- Carries one 10 kV phase between a transformer's bushing and a wall bushing. Three per transformer, 360 a year.
- Datum: the transformer bushing's upright M12 stud and the level face round it, tinned brass.
- Wall bushing: a level M12 stud that points back toward the transformer, 177 mm above the datum face. Its tinned seat lies 506 mm from the upright stud's axis, and the stud stands 22 mm out of it. Both studs lie in one upright plane.
- The transformer may stand up to 6 mm farther from the wall than nominal.
- Both studs are fixed before the link goes on, and it must come off again when the transformer is exchanged.
- Current: 23.1 A. The circuit lies behind 50 A fuses, which cut a fault short.
- Phases are 250 mm apart and need 130 mm of air between them.
- Dry, warm air; no other support between the studs.

The link joins a level face to an upright one, so it is a flat bar with a single bend. The current hardly matters: 23.1 A on 40 x 6 mm is 0.1 A/mm², and the fuses limit a fault. Aluminium 1350 therefore does, and at about 0.5 kg it hangs lightly on the porcelain; copper would weigh about 1.5 kg. The 40 x 6 mm section is stiff enough to need no support, and leaves 210 mm between phases.

It is laser-cut, folded at an inside radius of 10 mm, and tinned to suit the tinned brass seats.

The upper end has a round 13.5 mm hole. The lower end has a slot, because the link cannot drop over two studs at right angles. It is lowered over the transformer's stud about 23 mm short of its place, then slid onto the 22 mm wall stud. The slot runs 24 mm toward the wall for that, and 6 mm the other way for a transformer that stands farther off.

The part in build123d (millimetres):

```python
"""HV link. From the transformer's stud up to the wall bushing; the slot takes up where the transformer stands."""

import math
from build123d import *

BASE_W = 46
PIER_W = 170
BAY_Y, BAY_W = 1060, 1380  # transformer doorway
BAY_BACK = BAY_Y + BAY_W / 2
HV_WALL = BAY_BACK + PIER_W
SKID_Z = 250
TANK_H = 980
TANK_FLOOR_T = 6
RIM_T = 8
LID_T = 10
TANK_Z = SKID_Z + BASE_W + TANK_FLOOR_T
LID_Z = TANK_Z + TANK_H + RIM_T
LID_TOP = LID_Z + LID_T
HV_ROW = 150
HV_SEAT_T = 12
SEAT_T = 3
CAP_H = 18
HV_BUSH_H = 210
HV_FOOT_Z = LID_TOP + HV_SEAT_T + SEAT_T
HV_TERMINAL = HV_FOOT_Z + HV_BUSH_H + CAP_H
TONGUE_W = 40
TONGUE_T = 6
HV_BAR_W, HV_BAR_T, LINK_SLOT, LINK_SLACK = TONGUE_W, TONGUE_T, 24, 6
WALL_RAIL = 50
FRAME_T = 12
BEAM = (80, 40, 6)
WALL_BUSH_Y = 1720
INSULATOR_H = 130
FRAME_Z = WALL_RAIL + FRAME_T
BEAM_Z = FRAME_Z + BEAM[1]
LIVE_Z = BEAM_Z + INSULATOR_H
WALL_BUSH_L = 400
BAR_HOLE = 13.5
BAR_END = 20
Y = Vector(0, 1, 0)
Z = Vector(0, 0, 1)
SIDES = (-1, 1)


def strip(line, thick, radius=None):
    """The section of a folded strip about its middle line; the inside radius (or a list of them) is one thickness unless given."""
    radii = radius if isinstance(radius, list) else [radius or thick] * len(line)
    points = [Vector(p) for p in line]
    ways = [(b - a).normalized() for a, b in zip(points, points[1:])]
    edges, ends = [], []
    for side in SIDES:
        out = [Vector(-w.Y, w.X) * side * thick / 2 for w in ways]
        last = points[0] + out[0]
        ends.append((last, points[-1] + out[-1]))
        for k, corner in enumerate(points[1:-1]):
            back = (radii[k] + thick / 2) * math.tan(math.radians(ways[k].get_angle(ways[k + 1])) / 2)
            start, end = corner - ways[k] * back + out[k], corner + ways[k + 1] * back + out[k + 1]
            if (start - last).length > 1e-6:
                edges.append(Edge.make_line(last, start))
            edges.append(Edge.make_tangent_arc(start, ways[k], end))
            last = end
        edges.append(Edge.make_line(last, ends[-1][1]))
    return Face(Wire(edges + [Edge.make_line(a, b) for a, b in zip(*ends)]))


def fold(plane, line, thick, width, radius=None):
    """A folded strip whose section lies in the plane, half its width to each side."""
    extrude(plane * strip(line, thick, radius), amount=width / 2, both=True)


def drill(diameter, spots, axis=Z, depth=None):
    with Locations(*[Plane(Vector(spot), z_dir=axis) for spot in spots]):
        Hole(diameter / 2, depth)


WALL_BUSH_Z = LIVE_Z - CAP_H - WALL_BUSH_L / 2

run = HV_WALL + WALL_BUSH_Z - WALL_BUSH_L / 2 - CAP_H - HV_BAR_T / 2 - BAY_Y - HV_ROW
up = WALL_BUSH_Y - HV_TERMINAL
with BuildPart() as part:
    fold(Plane.YZ, [(-BAR_END - LINK_SLACK, HV_BAR_T / 2), (run, HV_BAR_T / 2), (run, up + BAR_END)], HV_BAR_T, HV_BAR_W, 10)
    with BuildSketch():
        SlotCenterPoint((0, (LINK_SLOT - LINK_SLACK) / 2), (0, LINK_SLOT), BAR_HOLE)
    extrude(amount=HV_BAR_T, mode=Mode.SUBTRACT)
    drill(BAR_HOLE, [(0, run, up)], Y)

result = part.part
```
